Inner end of a robot's removable leg: it plugs into the body and holds the servo that swings the leg. Make 60 a year.

Datum: the upright swing axis at mid-height; "behind" is toward the body.

- Body socket: dished, radius 100 mm, lowest point 39 mm behind. Its sides open at 30° and are 31.4 mm square 3 mm from that point. Four magnets on a 21 mm square pull there; ours are 6.4 × 6.4 mm.
- Contact board 13.95 × 12.9 × 1.6 mm, front 3.1 mm from the dish point. The plug socket on its back, 9.9 × 4.8 mm, must open to the left only.
- Cap, 17.7 × 12.9 mm: it fills the pocket between the board and the mating face, and keeps the board in. Its two barbs, top and bottom, are 14 mm across, 1.8 mm long and 1.1 mm high, and begin at the board's front.
- Servo: 24 mm wide, from 10.5 mm below to 13.5 mm above, ending 27 mm behind. Two 2 mm flanges, top and bottom, each have three 4 mm holes, 6 mm apart, 24 mm behind. Each side has a recess from 15.2 to 4 mm behind, closed 6 mm below.
- Foot load: 3.5 N upward, 123 mm ahead. Swing torque 0.39 N m. Pulling off takes 76 N.
- No added screws.

I print this in resin, mating face up, so that the spherical face and the magnet bores come out cleanly. The bores are then reamed to 6.35 mm.

The plate is 31 mm square with 30° sides, and its convex face matches the dish. Bores 6.69 mm deep leave each magnet 0.09 mm under the face, on a bed of epoxy. The board's pocket has one slot, open to the left, so the board fits only one way.

Six studs carry the servo, three in each flange. The foot's moment about them is 3.5 N × 147 mm = 0.51 N m. Over 22 mm between the flanges that is 23 N, shared by the two outer studs of each, 12 N apiece. Their ribs stand 0.2 mm into the hole's wall and are crushed to fit.

The servo slides in 1.6 mm high and is pressed down. Two cheeks 1.3 mm thick then hook 0.8 mm into the side recesses and keep it there, at about 1 % strain while they snap.

The model, in build123d:

```python
"""Leg coupling. Built round the yaw axis, with the servo's horn downward.

The servo slides in high and is pressed down on to six ribbed studs in its flanges, which carry the leg; the clasps then snap in and keep it down."""

import math
from collections import namedtuple
from build123d import *

YAW_R = 76  # body centre to yaw axis
SLIP = 0.15  # a side, printed pocket round a bought part
FREE = 0.3  # between faces that move past each other
UNREAMED = 0.04  # seats that are reamed are drawn so much small, and print 0.1 to 0.2 smaller still
STUD_H, STUD_D, STUD_RAMP = 1.5, 3.6, 0.6  # studs in the servo's rivet holes; their core stays clear of the hole
STUD_CRUSH = 0.2  # their ribs stand so far into the hole's wall, 0.1 to 0.3 as printed, and are crushed to its size
STUD_RIB_R, STUD_RIB_SPREAD = 0.35, 22  # two ribs on each flank, so many degrees to either side of the load
SHIFT = STUD_H + 0.1  # a part slides in so far aside, clear of its studs, and is then pressed on to them
HOOK_SPARE = 0.3  # a servo's hooks snap in so far before it is home on its studs or ribs
LEAD_IN = 0.3
SERVO_W, SERVO_HALF = 24, 13.5
SERVO_TAIL = 27
CASE_TOP = 10.5
FLANGE_L, FLANGE_T = 6, 2
RIVET_D, GRID = 4, 6  # the servo maker's rivet holes and their grid
FLANGE_HOLE_X = FLANGE_L / 2 - SERVO_TAIL
RECESS_X = (-15.2, -4)
RECESS_END = 6
FACE_R = 37  # body centre to the lowest point of the dish
SPHERE_R = 100  # mating faces
PLATE, PLATE_CORNER, PLATE_BACK = 31, 5, 5.5
FUNNEL = 30
FUNNEL_Z = 3
MAGNET_D, MAGNET_L, MAGNET_PITCH = 6.4, 6.4, 21  # grade N52, rated 26 N each; neighbours show opposite poles, so a leg mates at 0 and 180 degrees
MAGNET_SINK = 0.09  # a stepped punch that stops on the face presses each magnet so far under it: the resin lands, and magnets never meet
MAGNET_BED = 0.2  # of epoxy behind it, so that the printed floor of its bore can't hold it proud
MAGNET_DEPTH = MAGNET_SINK + MAGNET_L + MAGNET_BED
MAGNET_BORE = 6.35  # reamed 1/4 inch; the magnets are ground to 0.025
GLUE_RING = (6.7, 2)  # the bore's rear end is wider: the reamer runs out in it, and it takes a ring of epoxy
MAGNET_TILT = math.degrees(math.asin(MAGNET_PITCH / math.sqrt(2) / SPHERE_R))
POCKET, POCKET_CORNER = (18, 13.2), 2  # for board and cap
CAP_TIP = 2
CAP_BARB = (1.8, 1.1, 0.4)  # length, height, reach
BOARD_T = 1.6
LEG_BOARD_Z = 3.1
HEADER_INSET, BOARD_SLIDE = 2.6, 3.75  # a header's pins from the pocket's end; its shell overhangs the board, which is slid home by so much
LEG_HEADER_AT = (POCKET[0] / 2 - HEADER_INSET, 0, -90)
PART_RELIEF = 1.2  # behind a leg's board, for its resistors
Header = namedtuple("Header", "pins pitch length width height post hole aside grip")
PORT = Header(4, 2, 9.9, 4.8, 7.6, 0.64, 0.9, 0, 2)
PORT_HEEL = 1.4  # the right-angle header's shell begins so far behind its pins
CROSS_WALL = 1.7
CLASP_T, CLASP_Z, CLASP_END = 1.3, (-9.5, 10.5), -13.3
CLASP_BARB = (0.8, 0.7)  # reach, land
LIP_T, LIP_W = 2, 17  # under the yaw servo's lower flange
UP = (Align.CENTER, Align.CENTER, Align.MIN)
DOWN = (Align.CENTER, Align.CENTER, Align.MAX)


def block(xs, ys, zs, mode=Mode.ADD):
    """A box between two x, two y and two z."""
    with Locations(tuple(sum(span) / 2 for span in (xs, ys, zs))):
        Box(*(abs(b - a) for a, b in (xs, ys, zs)), mode=mode)


def both(half):
    return (-half, half)


def seat(plane, d, depth, mouth=LEAD_IN):
    """A hole into the plane, with a lead-in at its mouth."""
    with Locations(plane):
        Cylinder(d / 2, depth, align=DOWN, mode=Mode.SUBTRACT)
        with Locations((0, 0, -mouth)):
            Cone(d / 2, d / 2 + mouth + LEAD_IN, mouth + LEAD_IN, align=UP, mode=Mode.SUBTRACT)


def reamed_seat(plane, d, depth):
    seat(plane, d - UNREAMED, depth)


def stud():
    """A stud for a rivet hole, with crush ribs that make it tight along x. It stands on z = 0."""
    crest, tip = RIVET_D / 2 + STUD_CRUSH, STUD_D / 2 - 0.05
    with BuildPart() as part:
        with BuildSketch(Plane.XY.offset(-0.5)):
            Circle(STUD_D / 2)
            for turn in both(STUD_RIB_SPREAD):
                with PolarLocations(crest - STUD_RIB_R, 2, start_angle=turn):
                    Circle(STUD_RIB_R)
        extrude(amount=STUD_H + 0.5)
        with BuildSketch(Plane.XZ):
            Polygon((tip, STUD_H), (2 * crest - tip, STUD_H - 2 * STUD_RAMP), (2 * crest - tip, STUD_H), align=None)
        revolve(axis=Axis.Z, mode=Mode.SUBTRACT)
    return part.part


def flange_studs():
    """For a flange's three holes, which lie along y: the outer studs are tight along x, the middle one across."""
    one = stud()
    with BuildPart() as studs:
        with GridLocations(0, 2 * GRID, 1, 2):
            add(one)
        add(one, rotation=(0, 0, 90))
    return studs.part


def magnet_planes(mate):
    """Where the magnets meet, square to the spherical face; z points into the leg."""
    return [Plane(mate.location * Pos(0, 0, SPHERE_R) * Rot(0, 0, 45 + 90 * k) * Rot(0, -MAGNET_TILT, 0) * Pos(0, 0, -SPHERE_R)) for k in range(4)]


def mating_ball(mate, less=0):
    with BuildPart() as ball:
        with Locations(mate.location * Pos(0, 0, SPHERE_R) * Rot(90, 0, 0)):
            Sphere(SPHERE_R - less)
    return ball.part


def funnel(mate, play, z0, z1):
    """The sloping sides that plate and socket share."""
    with BuildPart() as part:
        for z in (z0, z1):
            grown = play + (z - FUNNEL_Z) * math.tan(math.radians(FUNNEL))
            with BuildSketch(mate.offset(z)):
                RectangleRounded(PLATE + 2 * grown, PLATE + 2 * grown, PLATE_CORNER + grown)
        loft()
    return part.part


def cap_grooves(mate, board_z, pocket):
    """What the barbs of a cap catch in, whichever way round it goes."""
    with BuildPart() as grooves:
        with BuildSketch(mate.offset(board_z)):
            Rectangle(pocket[0] - 2 * (CAP_TIP - SLIP), pocket[1] + 2 * (CAP_BARB[2] + SLIP))
        extrude(amount=math.copysign(CAP_BARB[1] + SLIP, -board_z))
    return grooves.part


LEG_MATE = Plane.YZ.offset(FACE_R - YAW_R)

tail, side = -SERVO_TAIL - SLIP, SERVO_W / 2 + SLIP
board_back = FACE_R - YAW_R + LEG_BOARD_Z + BOARD_T
tongue_top, lip_top = SERVO_HALF - FLANGE_T, -CASE_TOP - SLIP
nose, studs = funnel(LEG_MATE, 0, -0.5, FUNNEL_Z), flange_studs()
with BuildPart() as coupling:
    with BuildSketch(LEG_MATE.offset(FUNNEL_Z)):
        RectangleRounded(PLATE, PLATE, PLATE_CORNER)
    extrude(amount=PLATE_BACK - FUNNEL_Z)
    fillet(coupling.edges().group_by(Axis.X)[-1], 0.8)
    add(nose)
    for plane in magnet_planes(LEG_MATE):
        with BuildSketch(plane.offset(2)):
            Circle(MAGNET_D / 2 + 1.5)
        extrude(amount=MAGNET_DEPTH - 1)
    add(mating_ball(LEG_MATE), mode=Mode.INTERSECT)
    # Neck, cross wall, the tongue between the servo's flanges and the lip under them
    block((board_back, tail), both(6), (lip_top - LIP_T, SERVO_HALF))
    block((tail - CROSS_WALL, tail), both(side + CLASP_T), CLASP_Z)
    block((tail - CROSS_WALL, tail), both(LIP_W / 2), (lip_top - LIP_T, CLASP_Z[0]))
    block((tail, FLANGE_L + tail), both(side - 1.5), (FLANGE_T - CASE_TOP + SHIFT + SLIP, tongue_top))
    block((tail, FLANGE_L + tail), both(LIP_W / 2), (lip_top - LIP_T, lip_top))
    chamfer(coupling.edges().group_by(Axis.X)[-1], 0.4)
    with Locations((FLANGE_HOLE_X, 0, tongue_top), (FLANGE_HOLE_X, 0, lip_top)):
        add(studs)
    # Two clasps whose hooks stand over the floors of the plug recesses
    catch, foot, (reach, land) = RECESS_X[0] + FREE, HOOK_SPARE - RECESS_END, CLASP_BARB
    for s in (-1, 1):
        block((tail, CLASP_END), (s * side, s * (side + CLASP_T)), CLASP_Z)
        barb = [(catch, side), (catch, SERVO_W / 2 - reach), (catch + land, SERVO_W / 2 - reach), (CLASP_END, side)]
        with BuildSketch(Plane.XY.offset(foot)):
            Polygon(*[(x, s * y) for x, y in barb][::s], align=None)
        extrude(amount=CLASP_Z[1] - foot)
    outer = [e for e in coupling.edges() if abs(abs(e.center().Y) - side - CLASP_T) < 0.01 and e.center().X > tail - CROSS_WALL - 0.01 and e.geom_type == GeomType.LINE and e.length > 10]
    fillet(outer, 0.6)
    # Board pocket. The way for its header and plug is open to the left only, so the board goes in one way round
    with BuildSketch(Plane.YZ.offset(board_back)):
        RectangleRounded(*POCKET, POCKET_CORNER)
    extrude(amount=-6, mode=Mode.SUBTRACT)
    add(cap_grooves(LEG_MATE, LEG_BOARD_Z, POCKET), mode=Mode.SUBTRACT)
    key, slot = LEG_HEADER_AT[0] - PORT_HEEL - BOARD_SLIDE - FREE, both(PORT.length / 2 + FREE)
    block((board_back, board_back + PORT.width + FREE), (key, PLATE), slot, Mode.SUBTRACT)
    block((board_back, board_back + PART_RELIEF), (-POCKET[0] / 2, key), slot, Mode.SUBTRACT)
    for plane in magnet_planes(LEG_MATE):
        reamed_seat(plane.reverse(), MAGNET_BORE, MAGNET_DEPTH)
        with Locations(plane.offset(MAGNET_DEPTH)):
            Cylinder(GLUE_RING[0] / 2, GLUE_RING[1], align=DOWN, mode=Mode.SUBTRACT)
        with Locations(plane):
            Cylinder(2, MAGNET_DEPTH + 1.1, align=UP, mode=Mode.SUBTRACT)

result = coupling.part
```
